A pair of angular contact bearings, 8 x 19 x 6, holds a ball screw in a 19 mm bore, and this part must clamp their outer rings without touching the inner rings, which are 11.5 across. The outer ring's face lies 2.5 mm below the housing's face, which has four M2.5 threads on a 17 mm square round the axis. Thrust pushes the rings out of the bore with up to 1,760 N. On the other side a rubber stop with a barbed spigot, 13.2 across and 3.5 long, presses in, and the 10 mm screw passes through both. In a crash that stop pushes the part toward the bearings with up to 3.0 kN. The part stands in a channel whose floor is 14 mm below the axis, and every millimetre of its thickness is taken from the stage's travel. Yearly need: 2,000.

The clamp force has to land on the rings and nowhere else. So the spigot is 2.8 long for a depth of 2.5, and the flange stays 0.3 off the housing. The gap takes up the scatter of bore depth, rings and spigot.

The spigot is 18.9 across in the 19 bore. A 16 mm recess, 1 deep, keeps its end on the outer ring and well clear of the inner one. Beyond the recess the bore is 13, and its 4.5 mm of length takes the stop's spigot.

At 1,760 N each M2.5 screw carries 440 N, or 130 MPa on 3.39 mm². A crash goes through the spigot's end into the outer rings: 3,000 N on 62 mm² is 48 MPa. The flange is only 2.7 thick, which saves travel. It is 24 square, so it clears the channel's floor by 2. C45 is milled with spigot, flange and bore from one side, then faced to thickness.

CAD program (CadQuery, mm):

```python
"""Bearing retainer. Origin: middle of the flange's underside; the spigot points to -Z. Its bore takes a buffer."""

import cadquery as cq

CLEAR = {2: 2.2, 2.5: 2.7, 3: 3.4, 5: 5.5}  # clearance holes
SHOULDER = -2.5
TIP = 0.3  # chamfer on the spigot's end and at the bore's mouth
RETAINER_W, RETAINER_T, RETAINER_R, RETAINER_GAP = 24, 2.7, 3.5, 0.3  # the gap outlasts the scatter of seat, rings and spigot, so it clamps the outer rings
RETAINER_SCREWS = [(y, z) for y in (-8.5, 8.5) for z in (-8.5, 8.5)]
SPIGOT_D, SPIGOT_RECESS, SPIGOT_RECESS_H = 18.9, 16, 1
FLOAT_BEARING = (6, 13, 5)  # bearing 686 at the screw's other end; the bore here is as wide as its seat, so that the same stop fits both

SPIGOT_L = RETAINER_GAP - SHOULDER

bore = FLOAT_BEARING[1]
retainer = (
    cq.Workplane("XY")
    .box(RETAINER_W, RETAINER_W, RETAINER_T, centered=(True, True, False))
    .edges("|Z")
    .fillet(RETAINER_R)
    .faces("<Z")
    .workplane(origin=(0, 0, 0))
    .circle(SPIGOT_D / 2)
    .extrude(SPIGOT_L)
    .faces("<Z")
    .edges()
    .chamfer(TIP)
    .faces("<Z")
    .workplane(origin=(0, 0, 0))
    .cboreHole(bore, SPIGOT_RECESS, SPIGOT_RECESS_H)
    .faces(">Z")
    .edges(cq.selectors.RadiusNthSelector(-1))
    .chamfer(TIP)
    .faces(">Z")
    .workplane(origin=(0, 0, 0))
    .pushPoints(RETAINER_SCREWS)
    .hole(CLEAR[2.5])
)

result = retainer
```
